A cabinet lock's handle is held shut by a catch that hooks over a tongue. This piece is the tongue, and the key turns it aside to open the lock without power.

Datum: the key plug's axis, at the rear face of the key core.
- Driven by two 2.5 mm pins, 3.3 mm either side of the axis, fixed in this piece and entering the plug.
- Chamber behind the core: 13.5 mm bore, 3.2 mm deep. Its floor is 3.7 mm thick with a 4 mm hole, and supports the piece out to 6 mm from the axis.
- Behind the floor, a 0.5 mm spring washer and an E-clip (DIN 6799, 3.2) hold it when the core is out.
- Catch nose: 5.8 mm wide, its edge 8 mm below the axis, with a 30° ramp that the tongue pushes aside on closing. Overlap at least 2 mm.
- Room for the tongue: 10.7 mm radius.
- Load: 113 N rearwards on the tongue.
- 20,000 a year.

The outline is irregular but the fits are round, which suits a ZA-8 zinc casting with its journal turned and its pin holes reamed, then nickel plated.

A 13.2 mm disc, 3.1 mm thick, fills the chamber with a little play. From it a tongue 6.8 mm wide reaches 10.3 mm from the axis, which gives 2.3 mm of overlap and still clears the room round it. Its rear edge is bevelled at 30° like the ramp, so no sharp corner scrapes along the ramp when the handle is pushed home.

If all of the 113 N acts at the tip, 4.3 mm beyond the supporting floor, bending is 113 × 4.3 / (6.8 × 3.1² / 6) = 45 MPa, far below the 290 MPa yield.

The 3.95 mm journal runs through the floor and has a groove for the clip, so the piece stays in the handle when the core is changed.

The model, in CadQuery:

```python
"""Core cam. The origin is on the plug's axis, 0.1 mm behind the key core's rear face; Y points up and Z to the front."""

from math import radians, tan
import cadquery as cq

DRAFT = 1
LEAD_ANGLE = 30
CORE_L = 31.9
CORE_FACE = 32
CORE_BACK = CORE_FACE - CORE_L
LOBE_BORE = 13.5
CORE_FLOOR = -3.1
BOSS_END = -6.8
TONGUE_R = 10.3
TONGUE_W = 6.8
TONGUE_BEVEL = 1.2
THROW_D = 2.5
THROW_PINS = [(-3.3, 0), (3.3, 0)]
STUB_D = 3.95
STUB_END = BOSS_END - 2.4
DRAG_T = 0.5
STUB_GROOVE = (3.2, BOSS_END - DRAG_T - 0.65, 0.65)  # diameter, Z, width; DIN 6799 3.2

top = CORE_BACK - 0.1

profile = (
    cq.Sketch()
    .circle(TONGUE_R)
    .push([(0, -TONGUE_R)])
    .rect(TONGUE_W, 2 * TONGUE_R, mode="i")
    .reset()
    .circle(LOBE_BORE / 2 - 0.15)
    .clean()
    .vertices(cq.selectors.BoxSelector((-TONGUE_R, -2 * TONGUE_R, -1), (TONGUE_R, -1, 1)))
    .fillet(0.8)
)

# the tongue is bevelled like the catch's ramp
bevel = cq.Solid.makeCone(
    TONGUE_R - TONGUE_BEVEL,
    TONGUE_R - TONGUE_BEVEL + 4 * tan(radians(LEAD_ANGLE)),
    4,
    pnt=cq.Vector(0, 0, CORE_FLOOR),
)

cam = (
    cq.Workplane("XY", origin=(0, 0, top))
    .placeSketch(profile)
    .extrude(CORE_FLOOR - top, taper=DRAFT)
    .intersect(cq.Workplane(obj=bevel))
)

stub = (
    cq.Workplane("XY", origin=(0, 0, top))
    .circle(STUB_D / 2)
    .extrude(STUB_END - top)
    .faces("<Z")
    .edges()
    .chamfer(0.2)
)

groove = (
    cq.Workplane("XY", origin=(0, 0, STUB_GROOVE[1]))
    .circle(STUB_D)
    .circle(STUB_GROOVE[0] / 2)
    .extrude(STUB_GROOVE[2])
)

pin_holes = (
    cq.Workplane("XY", origin=(0, 0, STUB_END))
    .pushPoints(THROW_PINS)
    .circle(THROW_D / 2)
    .extrude(1 - STUB_END)
)

result = cam.union(stub).cut(groove).cut(pin_holes)
```
